Close the PP water tank of a floor robot, permanently and watertight, and hold it down. 300,000 a year.

Datum: one corner of the tank's outline, level with its rim. The outline runs through (0, 0), (0, 52), (-31, 36.5), (-56, 14.5), (-71, -6), (-60, -6) and (-53, 0), with 3 mm corners. The wall is 1.4 mm thick and the floor inside lies 41.2 mm below the rim.

Two posts for 2.9 mm screws end level with the rim, at (-5, -4.5) and (-42, -5).

Two hose elbows with 4 mm spigots, 3 mm long, enter from above. The one at (-10, 8) draws water, and may leave 2 mm on the floor. The one at (-22, 6) fills the tank. An open standpipe at (-32, 10) ends 2.6 mm below the rim and must stay free.

Above the rim 4 mm is free, elbows aside. Nothing presses on the lid; the water weighs 70 g.

The tank is polypropylene, which hardly takes glue, so the lid is polypropylene too and is welded to the rim. That also saves a gasket.

It is a 1.6 mm plate with the tank's outline. A rib 1.2 mm wide and 1.5 mm deep fits inside the wall with 0.1 mm of play and locates the lid for welding. Two ears reach over the posts and hold the tank down with a screw each.

The drawing port continues as a tube moulded on to the plate, which saves a loose hose inside. It ends 39.6 mm below the rim, 1.6 mm above the floor. Outside it tapers from 7 to 6.2 mm and its bore from 3.9 to 3.1 mm, so both halves of the mould release it.

The filling port has only a 2 mm stub. With the plate it gives the elbow's spigot a seat 3.6 mm deep. The standpipe's mouth stays clear, with 2.6 mm of air above it.

CAD program (CadQuery, mm):

```python
"""Tank lid. The brief's datum, the corner of the tank's outline level with its rim, lies at (-68, 102, 73.6) here; the axes run the same way."""

import cadquery as cq

STEEP = 0.6
THIN = 1.6
SCREW = dict(pilot=2.3, clear=3.2, boss=6.0, head=6.2)  # thread-forming screw 2.9
DECK_Z = 31
TANK = [(-68, 102), (-68, 154), (-99, 138.5), (-124, 116.5), (-139, 96), (-128, 96), (-121, 102)]
TANK_Z, TANK_POSTS, TANK_PORTS = 73.6, [(-73, 97.5), (-110, 97)], [(-78, 110), (-90, 108)]


def level(z):
    return cq.Workplane("XY", origin=(0, 0, z))


def tank_outline(z, grow=0):
    wire = cq.Wire.makePolygon([(x, y, z) for x, y in TANK], close=True)
    outline = level(z).newObject([wire.fillet2D(3, wire.Vertices())]).toPending()
    return outline.offset2D(grow) if grow else outline


def make_tank_lid():
    top = TANK_Z + THIN
    lugs = (
        level(TANK_Z)
        .pushPoints([(x, y + 4) for x, y in TANK_POSTS])
        .slot2D(8 + 2 * 3.6, 2 * 3.6, 90)
        .extrude(THIN)
    )
    lid = tank_outline(TANK_Z).extrude(THIN).union(lugs)

    # locates it for welding
    rim = tank_outline(TANK_Z, -1.5).extrude(-1.5)
    rim = rim.cut(tank_outline(TANK_Z, -2.7).extrude(-1.5))
    lid = lid.union(rim)

    # dip tube
    lid = lid.union(level(TANK_Z).pushPoints(TANK_PORTS[:1]).circle(7 / 2).extrude(DECK_Z + 3 - TANK_Z, taper=STEEP))
    lid = lid.union(level(TANK_Z).pushPoints(TANK_PORTS[1:]).circle(7 / 2).extrude(-2))

    lid = lid.cut(level(top).pushPoints(TANK_PORTS).circle(4 / 2).extrude(-3.6))
    bore_z = top - 3.6
    lid = lid.cut(level(bore_z).pushPoints(TANK_PORTS[:1]).circle(3.9 / 2).extrude(DECK_Z + 3 - bore_z, taper=STEEP))
    return lid.cut(level(TANK_Z).pushPoints(TANK_POSTS).circle(SCREW["clear"] / 2).extrude(THIN))


result = make_tank_lid()
```
